Rear case for a small gearmotor in a toy truck. It closes the gears and steadies the electric motor. Depths run from the gearmotor's mounting face.

- Front cover: 37.2 mm across, joint at 9.2 mm. Two 2.2 mm tapping screws enter it from behind, on a 21.6 mm radius, at 135° and 315° from one of its pin holes. They are 9.5 mm long, and the cover takes 7 mm.
- Ring gear: 33.7 mm across, from 9.2 to 18.5 mm; its collar round the motor, 27.2 mm across, runs on to 21.5 mm. Four keys, 4 mm wide, at 25°, 115°, 205° and 295° from the same pin hole, stand 2 mm into this case.
- Motor: 24.2 mm across, with two flats 18.3 mm apart that face 90° and 270°, from 18.5 to 45.4 mm. Its rear bearing, 8 mm across, ends at 47.15 mm. Its two terminals, 7.8 mm each side of the axis towards the round sides, end at 47.3 mm. The ring gear holds its front.
- A flat lead leaves at the back, 13.4 mm from the axis, beside the flat at 90°, in a rubber sleeve with an 8.56 x 3.76 mm neck.

Reaction torque is 0.21 N m. Dusty rooms. 60,000 a year.

Everything inside goes in from the front, so the case is a plain cup that a mould core can leave without slides. I make it in ABS with a 1.5 mm wall and floor.

The motor is held only at its front, so the case steadies the rest. Two ribs run up from the floor, within 0.3 mm or so of the can's round sides. They stand clear of the flats, where the lead needs space. A pad 0.6 mm high on the floor ends just behind the rear bearing and stops the motor from sliding back.

Two ears 2.5 mm thick carry the screws, which leaves them the 7 mm that the cover takes. Notches in the rim fit the ring gear's keys. They pass 0.21 N m at about 17 mm radius, some 3 N each. The lead's slot is 0.16 mm smaller than the sleeve's neck each way, so the rubber is squeezed and keeps dust out.

The part in FreeCAD (millimetres):

```python
"""Motor shell."""

import math
import FreeCAD as App
import Part
from FreeCAD import Vector

DRAFT = 0.6  # degrees
SLOPE = math.tan(math.radians(DRAFT))
MOTOR_D = 37.2
MOTOR_LONG = 49.4
MOTOR_SEAM = -9.2  # between cap and shell
MOTOR_WALL = 1.5
MOTOR_LUG = {"at": 21.6, "d": 5.6, "thick": 2.5, "angles": (135, 315)}  # two screws close the case
RING_D = 33.7
RING_FLOOR = (-18.5, -17)
RING_KEY = (4, 2, 25)  # four keys centre the ring, the shell and the cap on one another: wide, deep in each, degrees from a pin hole
CAN = {"d": 24.2, "flats": 18.3, "long": 26.9, "boss": 8, "shaft": 2, "terminals": 15.6}  # size 260, flat-sided
GROMMET = (8.4, 3.6, 0.7)  # its neck in the shell, and its flange
TAPPING = {"d": 2.2, "pilot": 1.7, "clear": 2.4, "head": 4.2, "high": 1.8, "long": 9.5}
Z = Vector(0, 0, 1)


def tapered(d, wide_at, narrow_at):
    """A round boss or core with draft, d across at its wide end."""
    high = abs(wide_at - narrow_at)
    return Part.makeCone(d / 2, d / 2 - SLOPE * high, high, Vector(0, 0, wide_at), Z if narrow_at > wide_at else -Z)


def drafted(outline, wide_at, narrow_at, draft=DRAFT):
    """An outline on z = wide_at, drawn with draft to another height."""
    inset = math.tan(math.radians(draft)) * abs(wide_at - narrow_at)
    return Part.makeLoft([outline(wide_at, 0), outline(narrow_at, inset)], True, True)


def turned_about_z(shape, angle):
    return shape.rotated(Vector(0, 0, 0), Z, angle)


LEAD_AT = 13.4  # the lead's slot from the axis


def lug_outline(z, inset):
    """The ear for one screw, on +x."""
    root = MOTOR_D / 2 - 1 + inset
    at = MOTOR_LUG["at"]
    r = MOTOR_LUG["d"] / 2 - inset
    a, b = Vector(root, -r, z), Vector(at, -r, z)
    c, d = Vector(at, r, z), Vector(root, r, z)
    return Part.Wire([
        Part.LineSegment(a, b).toShape(),
        Part.Arc(b, Vector(at + r, 0, z), c).toShape(),
        Part.LineSegment(c, d).toShape(),
        Part.LineSegment(d, a).toShape(),
    ])


def rectangle(at, long, wide, z, inset):
    """A rectangle centred on (at, 0), drawn in by inset on every side."""
    x, y = long / 2 - inset, wide / 2 - inset
    return Part.makePolygon([
        Vector(at - x, -y, z),
        Vector(at + x, -y, z),
        Vector(at + x, y, z),
        Vector(at - x, y, z),
        Vector(at - x, -y, z),
    ])


def rib_outline(z, inset):
    return rectangle((CAN["d"] + RING_D) / 4 + 0.3, (RING_D - CAN["d"]) / 2 + 0.5, MOTOR_WALL, z, inset)


def key_outline(z, inset):
    play, beyond = 0.16, 2
    return rectangle(RING_D / 2, 2 * MOTOR_WALL + 0.2 + beyond, RING_KEY[0] + play, z, inset)


def grommet_outline(y, z):
    r = GROMMET[1] / 2
    x = GROMMET[0] / 2 - r
    a, b = Vector(-x, y - r, z), Vector(x, y - r, z)
    c, d = Vector(x, y + r, z), Vector(-x, y + r, z)
    return Part.Wire([
        Part.LineSegment(a, b).toShape(),
        Part.Arc(b, Vector(x + r, y, z), c).toShape(),
        Part.LineSegment(c, d).toShape(),
        Part.Arc(d, Vector(-x - r, y, z), a).toShape(),
    ])


bottom = 0.1 - MOTOR_LONG
floor = bottom + MOTOR_WALL

shell = tapered(MOTOR_D, MOTOR_SEAM, bottom)
shell = shell.makeChamfer(1, [e for e in shell.Edges if abs(e.CenterOfMass.z - bottom) < 0.01])

lug_low = MOTOR_SEAM - MOTOR_LUG["thick"]
lug = drafted(lug_outline, MOTOR_SEAM, lug_low)
hole = tapered(TAPPING["clear"] + 0.1, lug_low, MOTOR_SEAM).translated(Vector(MOTOR_LUG["at"], 0, 0))
shell = shell.multiFuse([turned_about_z(lug, angle) for angle in MOTOR_LUG["angles"]]).removeSplitter()
for angle in MOTOR_LUG["angles"]:
    shell = shell.cut(turned_about_z(hole, angle))

shell = shell.cut(tapered(MOTOR_D - 2 * MOTOR_WALL, MOTOR_SEAM, floor))

rib = drafted(rib_outline, floor, RING_FLOOR[0] - 3.2)  # cradle the can
boss = tapered(CAN["boss"] - 2, floor, RING_FLOOR[0] - CAN["long"] - 1.8)
shell = shell.multiFuse([rib, turned_about_z(rib, 180), boss]).removeSplitter()

key = drafted(key_outline, MOTOR_SEAM, MOTOR_SEAM - RING_KEY[1], 1)
for i in range(4):
    shell = shell.cut(turned_about_z(key, RING_KEY[2] + 90 * i))

shell = shell.cut(Part.Face(grommet_outline(LEAD_AT, floor)).extrude(Vector(0, 0, -MOTOR_WALL)))

result = shell.removeSplitter()
Part.show(result)
```
